Two sleeves full of leads run up the outside of a robot's lower arm. At two places a bracket holds both of them clear of the casting.

Requirements, measured from the middle of the arm's mounting pad:
- The pad is flat and has two M8 threads, 14 mm to each side in the bracket's long direction.
- A holder for the small sleeve stands at 44 mm, and one for the large sleeve at 125 mm, both on the same side. Each is held by one M10 screw from above, which reaches 10 mm past the holder's foot.
- The holders are turned to suit the sleeve's path, so nothing may stand up beside them.
- Load: 100 N at the outer holder, in any direction, reversing with every move.
- Yearly need: 600.

A flat bar does all of this. It leaves the holders free to be turned to any angle, which a bent edge would prevent.

The bracket is laser-cut from 10 mm S235, 177 mm long and 48 wide, with 12 mm corners. The thickness gives the M10 screws 10 mm of thread in the plate itself, so no nuts are needed behind it. Two 9 mm holes take the M8 screws.

Strength is no issue. At the outer M8 hole the load bends the bar with 100 N x 111 mm = 11 N m. The 39 mm left beside the hole have a section modulus of 650 mm³, so the stress is 17 MPa. The holder sags by about 0.05 mm. After tapping, the piece is tumbled, which takes the sharp edges off, and powder-coated with plugs in the two M10 threads, as powder in them would stop the screws.

CAD program (CadQuery, mm):

```python
"""Clamp bracket."""

import cadquery as cq

CLEAR = {3: 3.4, 4: 4.5, 5: 5.5, 6: 6.6, 8: 9, 10: 11, 12: 13.5, 16: 17.5, 20: 22}

BRACKET_THICK = 10
BRACKET_BOLTS, BRACKET_REACH, SIDE_REACH = ((-14, 0), (14, 0)), 125, 44

result = (
    cq.Workplane("XY", origin=(-28, -24, 0))
    .box(28 + BRACKET_REACH + 24, 48, BRACKET_THICK, centered=False)
    .edges("|Z")
    .fillet(12)
    .faces(">Z")
    .workplane(origin=(0, 0, BRACKET_THICK))
    .pushPoints(BRACKET_BOLTS)
    .hole(CLEAR[8])
    .faces(">Z")
    .workplane(origin=(0, 0, BRACKET_THICK))
    .pushPoints([(BRACKET_REACH, 0), (SIDE_REACH, 0)])
    .hole(10)
)
```
